On a steriliser, a heavy beam swings about an upright post. We need the piece on top of the post that keeps the beam from lifting off and stops its swing when open.

Datum: the post's end face, 39.95 mm in diameter. It has an M16 thread in the centre and two 4.1 mm holes, 11.5 mm either side, in line with the shut beam. The beam's bush has a 52 mm flange, 0.4 mm below the datum. A 10 mm pin stands up from the beam, 33 mm from the axis, to 9.6 mm above the datum. With the beam shut it lies toward the beam's far end. It must be stopped after 120°, anticlockwise from above; the shut end is stopped elsewhere.

Steam lifts the flange with 20.5 kN at test. A hand pushing on against the stop, 120 N at 373 mm, gives 45 N·m.

A cover leaves 43 mm radius and 26 mm of height, fasteners included. 600 a year.

One flat disc can do both jobs: its middle holds the bush flange down, and a cut-out in its edge guides the pin. So it is laser-cut from 12 mm S355 plate and zinc-plated.

An M16 screw holds it, through a 16.5 mm hole. At test, half of 20.5 kN acts about 8.3 mm outside the screw head's grip. Across the holes the section is 40 × 12 mm, or 960 mm³, so it sees 10,250 × 8.3 / 960 = 89 MPa.

The disc has 37 mm radius. Where the pin travels it is cut back to 27.5 mm, which still covers the 26 mm flange and passes the pin with 0.5 mm to spare. One end of the cut-out meets the pin's side at 120°. The other leaves 3 mm when shut, so it can't fight the beam's own stop.

The stop's 45 N·m turns the cap the way that loosens the screw, so I don't leave it to friction. Two 4 mm pins, pressed in 23 mm apart, take it instead: 45,000 / 23 = 2 kN each. They also share the sideways push of the beam's pin, 45,000 / 33 = 1.4 kN, which brings the worse one to 2.4 kN. In 12 mm plate a laser can't cut their holes true enough for a press fit, so these two are drilled, and reamed to 4 H7 after plating.

The part in FreeCAD (millimetres):

```python
"""Pivot cap. Holds the beam down; the beam's pin runs in its sector and meets the end of it when the lid is open."""

from math import asin, cos, degrees, radians, sin

import FreeCAD as App
import Part
from FreeCAD import Vector

SWING = 120
CAP_R = 37
CAP_T = 12
CAP_BOLT = (16, 2, 26)
CAP_PINS = (-11.5, 11.5)
CAP_PIN_D = 4
STOP_R = 33
STOP_D = 10


def around(r, angle):
    return Vector(r * cos(radians(angle)), r * sin(radians(angle)), 0)


# The sector runs from start to a stop face set back by half the pin
inner_r = STOP_R - STOP_D / 2 - 0.5
start = -14
inner_end = SWING + degrees(asin(STOP_D / 2 / inner_r))
outer_end = SWING + degrees(asin(STOP_D / 2 / CAP_R))

outer_a, outer_b = around(CAP_R, outer_end), around(CAP_R, start)
inner_a, inner_b = around(inner_r, start), around(inner_r, inner_end)
profile = Part.Wire([
    Part.Arc(outer_a, around(CAP_R, (outer_end + start + 360) / 2), outer_b).toShape(),
    Part.LineSegment(outer_b, inner_a).toShape(),
    Part.Arc(inner_a, around(inner_r, (start + inner_end) / 2), inner_b).toShape(),
    Part.LineSegment(inner_b, outer_a).toShape(),
])
cap = Part.Face(profile).extrude(Vector(0, 0, CAP_T))

cap = cap.cut(Part.makeCylinder((CAP_BOLT[0] + 0.5) / 2, CAP_T))
for x in CAP_PINS:
    cap = cap.cut(Part.makeCylinder(CAP_PIN_D / 2, CAP_T, Vector(x, 0, 0)))

result = cap
Part.show(result)
```
